- Contact for one plug pin of a pulse generator, at up to 3 kV and 125 A for milliseconds.
- Datum z 0: floor of a plastic well, at least 8.5 mm wide there. Plug side is +z.
- The floor has a 6.0 mm hole, 7 mm long, which holds the contact.
- Plug: sprung 4 mm pin, 19 mm long, inside a shroud 6.4 mm inside and 8 mm outside. The shroud passes 20 mm over the contact.
- A lead with a conductor up to 1.5 mm across is soldered on from behind, inside a 6.4 mm bore.
- Pushed and pulled with up to 30 N.
- Indoor air, traces of ethanol and bleach.
- 13,500 a year.

Every feature is round about one axis, so the contact is turned. C360 brass cuts freely, conducts and solders; nickel plating protects it from cleaning agents.

- The barrel is 6 mm across and 20 mm long, which leaves 0.2 mm all round inside the shroud. Its 4 mm bore is 20 mm deep, 1 mm more than the pin. The 1 mm wall has 15.7 mm² of section: 125 / 15.7 = 8 A/mm², briefly.
- An 8 × 1.5 mm collar rests on the well's floor and takes the push.
- The pull falls on the knurled seat, 6.1 mm in a 6.0 mm hole. Over its 6.2 mm of full diameter, 30 N gives 0.26 MPa.
- The lead's cup is 1.6 mm wide and 5 mm deep. About 1.8 mm of brass separates it from the pin's bore.
- Chamfers inside and outside the barrel's mouth and at the seat's end guide pin, shroud and pressing.

CAD program (build123d, mm):

```python
"""Socket. The collar's underside is z = 0."""

from math import radians, tan
from build123d import *

socket_bore, socket_deep, barrel_d, barrel_l, collar_d, collar_h = 4, 19, 6, 20, 8, 1.5
seat_d, seat_l, seat_press, cup_d, cup_l = 6, 7, 0.1, 1.6, 5  # the seat is knurled; the lead is soldered into its end


def slope(angle):
    return tan(radians(angle))


r, mouth = (seat_d + seat_press) / 2, collar_h + barrel_l
floor, tip = mouth - socket_deep - 1, slope(31) / 2
with BuildPart() as socket:
    with BuildSketch(Plane.XZ):
        Polygon((0, cup_l - seat_l + cup_d * tip), (cup_d / 2, cup_l - seat_l), (cup_d / 2, -seat_l), (r - 0.3, -seat_l), (r, 0.8 - seat_l), (r, 0),
                (collar_d / 2, 0), (collar_d / 2, collar_h), (barrel_d / 2, collar_h), (barrel_d / 2, mouth - 0.3), (barrel_d / 2 - 0.3, mouth),
                (socket_bore / 2 + 0.5, mouth), (socket_bore / 2, mouth - 0.5), (socket_bore / 2, floor), (0, floor - socket_bore * tip), align=None)
    revolve(axis=Axis.Z)

result = socket.part
```
